The lead screw that racks a breaker's truck runs in a sleeve, and this part holds the sleeve to the front of the beam. If the truck jams it takes 9 kN, forward or back. From the screw's axis (x right, z up):

- The sleeve has a 46 mm spigot, 8 mm long, in front of a 50 mm shoulder level with the beam's face.
- The face has a 60 mm hole for the sleeve. A plate behind it has M8 threads at x = ±36, z = ±33.
- A locking plate, 56 mm wide, slides up and down 8.3 mm in front of the face.
- An 80 mm guard collar fits over that plate and has 4.5 mm holes at x = ±33.5, z = 0.
- A shaft end with an 18.5 mm clip turns at (0, -48). Two 6 mm pins pass through and move down 14 mm, from (22, -41) and (12, -57).

Indoors, dusty, greased yearly. Annual quantity 1,000.

Thrust of 9 kN has to cross from the sleeve to four screws, 2.25 kN each, within a thickness that the locking plate limits. I use 8 mm S355 plate, which leaves that plate 0.3 mm to slide. I estimate that it holds to about 11 kN, still to be tested. In S235 the same plate would yield at 11 x 235 / 355 = 7.3 kN, short of the load.

The outline is 98 mm wide and runs from 45 mm above the axis to 59 mm below, with 3 mm corner radii. A 46.2 mm hole locates the sleeve's spigot for welding, and four 9 mm holes take the M8 screws. Two M4 threads hold the collar; they are cut after welding.

A notch in the lower edge, from x = -12 to 26 and up to z = -36, lets the shaft's clip and both moving pins through. The tightest gap is 1 mm, beside the right-hand pin. The plate is laser-cut, and zinc plated once welded.

CAD program (build123d, mm):

```python
"""Flange, drawn flat from the screw's axis: the brief's z is y here, and z runs forward from the beam's face."""

from build123d import *

THICK = 8
CLOSE_PLAY = 0.2
CLEAR = {4: 4.5, 5: 5.5, 6: 6.6, 8: 9, 10: 11}  # ISO 273 clearance holes
SLEEVE_SPIGOT = 46
FLANGE_W, FLANGE_T, FLANGE_ABOVE, FLANGE_BELOW = 98, THICK, 45, 59
FLANGE_SCREWS = [(x, z) for z in (33, -33) for x in (36, -36)]
FLANGE_NOTCH_XS, FLANGE_NOTCH_Z = (-12, 26), -36
COLLAR_SCREW_XS = (-33.5, 33.5)


def patch(us, vs, mode=Mode.ADD):
    """A rectangle between two pairs of coordinates."""
    with Locations((sum(us) / 2, sum(vs) / 2)):
        Rectangle(us[1] - us[0], vs[1] - vs[0], mode=mode)


def holes(d, *places):
    with Locations(*places):
        Circle(d / 2, mode=Mode.SUBTRACT)


with BuildPart() as flange:
    with BuildSketch() as outline:
        patch((-FLANGE_W / 2, FLANGE_W / 2), (-FLANGE_BELOW, FLANGE_ABOVE))
        patch(FLANGE_NOTCH_XS, (-FLANGE_BELOW, FLANGE_NOTCH_Z), Mode.SUBTRACT)
        fillet(outline.vertices(), 3)
        holes(SLEEVE_SPIGOT + CLOSE_PLAY, (0, 0))
        holes(CLEAR[8], *FLANGE_SCREWS)
        holes(4, *[(x, 0) for x in COLLAR_SCREW_XS])
    extrude(amount=FLANGE_T)

result = flange.part
```
